A carriage that moves at up to 0.5 m/s must trip two inductive switches, one near each end of its travel. The flag hangs under the carriage's beam from two M4 threads, 36 mm apart along the travel; the switches' 12 mm faces look sideways at it, with their axes 125 mm below the beam's underside and their faces 24 mm to one side of the threads. They see any metal within 4 mm and need a running gap of about 2 mm, among oil and glass splinters. Thirty are needed a year.

The switches need a flat metal face that hangs down and passes close by. One bent strip does it: 3 mm steel, cut by laser, folded once and zinc-plated against the damp and oil.

The short leg, 36 long, lies under the beam and takes both screws. The fold puts the long leg's outer face 22 from the screws, so it passes the switches with a gap of 2, half their range. A fold 1° out shifts the face by 125 × tan 1° = 2.2 at their height, so the gap is set at each switch, by its thread and lock nut. That leg hangs 140 down, 9 past the switch's lower edge, so the whole face is covered even if the height is a little out.

It is 60 wide along the travel. At 0.5 m/s it stays before a switch for 0.12 s, long enough for any controller to notice.

A knock of 5 N at the tip bends it by 5 × 137³ / (3 × 210,000 × 135) = 0.15 mm, so it won't touch the switch.

The model, in FreeCAD:

```python
"""Switch flag, in the machine's coordinates: z is up and y runs along the travel.

The beam's underside is at z = 746, and its two threads are at x = 1606, y = -1298 and -1262.
"""

import math

import FreeCAD as App
import Part
from FreeCAD import Vector

CLEAR = {3: 3.4, 4: 4.5, 5: 5.5, 6: 6.6, 8: 9, 10: 11, 12: 13.5, 16: 17.5}


def both(size, middle=0):
    return (middle - size / 2, middle + size / 2)


def grid(xs, ys, zs):
    return [Vector(x, y, z) for x in xs for y in ys for z in zs]


STATIONS = [150 + 1570 * k for k in range(4)]  # x of the frame's lengthwise beams; the switches are screwed into the side of the second
BLOCK_20 = (77.5, 50.5, 44, 30, 4.6)  # length, steel length, width, height, gap
RAIL_PAD = (12, 40)
CARRIAGE_BACK = -RAIL_PAD[0] - BLOCK_20[3]
SENSOR_GAP = 2  # set by its thread and lock nut
SENSOR_OUT = -CARRIAGE_BACK - SENSOR_GAP
FRAME = (100, 100, 8)
RUNNER_Z, RUNNER_TOP = 606, 656
MEASURE_PAD = 40
SHOE_Z = RUNNER_TOP + MEASURE_PAD + BLOCK_20[3]
SHOE_T = 20
CROSS_BEAM_Y = -1280
CROSS_BEAM_Z = SHOE_Z + SHOE_T


def folded(x_start, x_bend, z_bend, z_end, t, ends, r=None):
    """Sheet bent once, from a level flange down into an upright one; r is the inner radius."""
    r = r or t
    y = ends[0]
    x_mid, z_mid = x_bend - t - r, z_bend - t - r  # the bend's axis

    def on_bend(radius):
        return Vector(x_mid + radius * math.sqrt(0.5), y, z_mid + radius * math.sqrt(0.5))

    top_start = Vector(x_start, y, z_bend)
    top_end = Vector(x_mid, y, z_bend)
    outer_start = Vector(x_bend, y, z_mid)
    outer_end = Vector(x_bend, y, z_end)
    inner_end = Vector(x_bend - t, y, z_end)
    inner_start = Vector(x_bend - t, y, z_mid)
    under_end = Vector(x_mid, y, z_bend - t)
    under_start = Vector(x_start, y, z_bend - t)
    strip = Part.Wire([
        Part.LineSegment(top_start, top_end).toShape(),
        Part.Arc(top_end, on_bend(r + t), outer_start).toShape(),
        Part.LineSegment(outer_start, outer_end).toShape(),
        Part.LineSegment(outer_end, inner_end).toShape(),
        Part.LineSegment(inner_end, inner_start).toShape(),
        Part.Arc(inner_start, on_bend(r), under_end).toShape(),
        Part.LineSegment(under_end, under_start).toShape(),
        Part.LineSegment(under_start, top_start).toShape(),
    ])
    return Part.Face(strip).extrude(Vector(0, ends[1] - ends[0], 0))


FLAG_T, FLAG_X = 3, STATIONS[1] - FRAME[0] / 2 - SENSOR_OUT - SENSOR_GAP
FLAG_SCREWS = grid([FLAG_X - 22], both(36, CROSS_BEAM_Y), [CROSS_BEAM_Z - FLAG_T])

flag = folded(FLAG_X - 36, FLAG_X, CROSS_BEAM_Z, RUNNER_Z, FLAG_T, both(60, CROSS_BEAM_Y))
flag = flag.cut([Part.makeCylinder(CLEAR[4] / 2, 10, spot) for spot in FLAG_SCREWS])

result = flag
Part.show(result)
```
